This part holds a robot's grippers away from its wrist, so that they can enter a machine. It joins two round steel flanges, 68 mm across and 6.35 thick, each with a bore of 32.15 mm through its middle. From the upper flange's outer face, the lower flange's outer face lies at 188 mm. Both outer faces are machined after joining and must stay free. M6 screws sit on a 56 mm circle in each flange, with heads 10 mm across, and need room for a key. One screw of the upper flange also holds a hose arm against the flange's inner face; the arm's round end, 20 mm across, is centred on that screw.

Reckon with 11 kg of grippers and workpiece, 240 mm from the upper face and up to 137 mm off the axis, in any position. A hard stop doubles the load. Coolant and swarf are everywhere. The yearly number is 300.

The load lies √(240² + 137²) = 276 mm from the middle of the upper face, so a hard stop bends the part by up to 2 × 11 × 9.81 × 0.276 = 60 N m. With the load to one side, the offset also gives about 30 N m of twist. A round tube suits both.

I take steel tube, 31.75 mm across with a wall of 3.175 mm. Its section modulus is 1,855 mm³, so bending gives 60,000 / 1,855 = 32 MPa, and the twist about 8. Mild steel carries that easily and welds directly to the steel flanges. The screw heads begin at a radius of 23 mm and the tube ends at 15.9, which leaves 7 mm for the weld and the key. The hose arm begins at 18 mm, which leaves only 2.1 mm beside it: there the weld must be dressed down to 1.5 mm, or the arm won't lie flat.

The tube is sawn to 184 mm. Each end then lies 2 mm inside the flange's outer face, so the weld has a place there and the face can still be machined flat. It needs no other work, and is painted after welding.

CAD program (CadQuery, mm):

```python
"""Extension tube. z = 0 is its upper end, 2 mm inside the upper flange's outer face; z runs toward the lower flange."""

import cadquery as cq

EXTENSION_D = 31.75
EXTENSION_WALL = 3.175
EXTENSION_L = 188
WELD_SETBACK = 2


def tube(d, wall, length):
    return cq.Workplane("XY").circle(d / 2).circle(d / 2 - wall).extrude(length)


extension = tube(EXTENSION_D, EXTENSION_WALL, EXTENSION_L - 2 * WELD_SETBACK)

result = extension
```
